Linear bearing blocks on a router run along 20 mm shafts in chip dust. A rubber wiper sits in the end of each block, and this part keeps it there.

Seen along the shaft, with its axis as the origin:
- The block's end face is 44 wide and runs from 12 below the axis to 21 above.
- The wiper ring is 32 outside and 19.6 inside. It stands 0.5 proud of its seat and must be pressed flush.
- The block has M3 threads at (−11, 16.5) and (18.5, −7.5).
- The shaft rests on a ridge from below, 8.6 wide at 9 under the axis and 11.4 wide at 12 under it. The part must pass over it.
- The block's top, 21 above the axis, is bolted against a flat face that runs on over this part.
- At the end of travel, 7 mm remain between the block's face and the nearest fixed part.

The only load is the wiper's squeeze and drag. Quantity: 1,600 a year.

A thin flat cover is all this needs. It is laser cut from 2 mm 5052, tumbled to take off the burr beside the shaft, and anodised.

The outer outline repeats the block's end face, except that the top edge lies 0.5 lower, at 20.5 above the axis. The screws have 0.2 of play in their holes and the cutting can add 0.1, so an edge level with the block's top could stand 0.3 above it and hold the block off its seat. The hole is 24 mm: 2 clear of the shaft all round, while it still covers 4 of the wiper's rim. Below, it opens 17 wide. The ridge is 11.4 wide at the lower edge, which leaves 2.8 on each side.

The cover has three 3.4 mm holes. Two match the block's threads. They lie 146° apart round the axis, and alone would leave the cover's lower arm at −x without a screw. The squeezed rubber pushes with roughly 3 N per mm of rim and would bow that arm, 26 long and 10 wide at its narrowest, out by 0.1 to 0.2, so the ring wouldn't be flush there. The third hole, at (−18.5, −7.5), takes a screw that holds the arm down; the block's designer is asked for an M3 thread to match, as deep as the other two. Plate and button heads together stand out less than 4 of the 7 mm that are free at the end of travel.

CAD program (CadQuery, mm):

```python
"""Wiper plate."""

import math
import cadquery as cq

BLOCK_WIDTH = 44
BLOCK_RISE = 21
BLOCK_DROP = 12
WIPER_PLATE_T = 2
WIPER_PLATE_D = 24
WIPER_PLATE_RISE = BLOCK_RISE - 0.5  # stays under the block's top, whatever the play of the screws
WIPER_SCREWS = [(-11, 16.5), (18.5, -7.5), (-18.5, -7.5)]  # one for each lower arm, and one above
CLEAR = {3: 3.4, 4: 4.5, 5: 5.5, 6: 6.6, 8: 9}

half = BLOCK_WIDTH / 2
jaw = 8.5
lip = -math.sqrt(WIPER_PLATE_D**2 / 4 - jaw * jaw)

plate = (
    cq.Workplane("XY")
    .moveTo(jaw, lip)
    .lineTo(jaw, -BLOCK_DROP)
    .lineTo(half, -BLOCK_DROP)
    .lineTo(half, WIPER_PLATE_RISE)
    .lineTo(-half, WIPER_PLATE_RISE)
    .lineTo(-half, -BLOCK_DROP)
    .lineTo(-jaw, -BLOCK_DROP)
    .lineTo(-jaw, lip)
    .threePointArc((0, WIPER_PLATE_D / 2), (jaw, lip))
    .close()
    .extrude(WIPER_PLATE_T)
    .edges("(<X or >X) and |Z")
    .fillet(0.5)
    .faces(">Z")
    .workplane(origin=(0, 0, 0))
    .pushPoints(WIPER_SCREWS)
    .hole(CLEAR[3])
)

result = plate
```
